The hollow lower half of a grapple's tine is open along its back, between two side plates that stand 86 mm apart and whose back edges follow a 406.8 mm radius. The part closes that gap, ties the sides together, and runs 58 degrees along the curve, from a cross plate at the top to just past the start of a plate behind the tooth, where water must still drain. On a 396.9 mm radius about the same centre, each side has two blind holes, 12 mm across and 4.5 mm deep, 8 and 50 degrees from the upper end, to place the part without marking out; scrap knocks it from outside, and 600 are needed a year.

A flat cover can't follow the sides' curve, so this is a strip of plate rolled from end to end to 392.9 mm inside radius. S355 is enough, since the harder side plates stand proud and take the scraping: the strip lies 6 mm inside their edges. That step also gives the fillet welds a corner to sit in.

At 7.94 mm thick and 86 mm wide it fills the gap and makes the tine a closed box. Its lower end laps the plate behind the tooth but stays about 4 mm clear of it, which is the drain.

Two pegs on each edge locate it. They are 8.5 mm wide and 4 mm long. Across the corners a peg measures 11.6 mm, so it enters the 12 mm hole without filing, and it stops short of the hole's floor. The laser cuts the pegs with the blank before rolling.

CAD program (FreeCAD, mm):

```python
"""Closing strip."""

from math import cos, degrees, radians, sin

import FreeCAD as App
import Part
from FreeCAD import Vector

ROD_PIN = (313, -360)
MEDIUM = 9.53
LIGHT = 7.94
SHELL_T = MEDIUM
SIDE_IN = 43
BOWL, BOWL_R = (-40, -403), 234  # centre and inner radius of the shell's roll
ROLL_TO = -74
POINT_L = 122
SIDE_LOBE, SIDE_NOTCH_AT, SIDE_BELLY = 62, -62, (226, -581)
SIDE_TOE_L, SIDE_TOE_H = POINT_L - 1, 6
STRIP_RECESS = 6
STRIP_SWEEP = 58
PEG_W = 8.5
PEG_L = 4
STRIP_PEGS = (8, 50)


def polar(centre, r, angle):
    return (centre[0] + r * cos(radians(angle)), centre[1] + r * sin(radians(angle)))


def sector(r0, r1, z0, z1, start, end):
    """Ring segment about Z, with its angles measured clockwise from +x."""
    points = [Vector(r0, 0, z0), Vector(r1, 0, z0), Vector(r1, 0, z1), Vector(r0, 0, z1)]
    face = Part.Face(Part.makePolygon(points + points[:1]))
    solid = face.revolve(Vector(0, 0, 0), Vector(0, 0, -1), end - start)
    return solid.rotated(Vector(0, 0, 0), Vector(0, 0, 1), -start)


SHELL_R = BOWL_R + SHELL_T
SIDE_NOTCH = polar(ROD_PIN, SIDE_LOBE, SIDE_NOTCH_AT)
SIDE_TOE = polar(polar(BOWL, SHELL_R + SIDE_TOE_H, ROLL_TO), SIDE_TOE_L, ROLL_TO - 90)
BELLY_R = Part.Circle(*[Vector(x, y, 0) for x, y in (SIDE_NOTCH, SIDE_BELLY, SIDE_TOE)]).Radius
STRIP_R = BELLY_R - STRIP_RECESS - LIGHT

peg = degrees(PEG_W / (STRIP_R + LIGHT / 2))
half_width = SIDE_IN + PEG_L
strip = sector(STRIP_R, STRIP_R + LIGHT, -half_width, half_width, 0, STRIP_SWEEP)

# clear both long edges down to SIDE_IN, leaving the pegs standing
stops = [-1]
for a in STRIP_PEGS:
    stops += [a - peg / 2, a + peg / 2]
stops.append(STRIP_SWEEP + 1)
gaps = []
for start, end in zip(stops[::2], stops[1::2]):
    for z0, z1 in ((SIDE_IN, half_width + 1), (-half_width - 1, -SIDE_IN)):
        gaps.append(sector(STRIP_R - 1, STRIP_R + LIGHT + 1, z0, z1, start, end))

result = strip.cut(gaps)
Part.show(result)
```
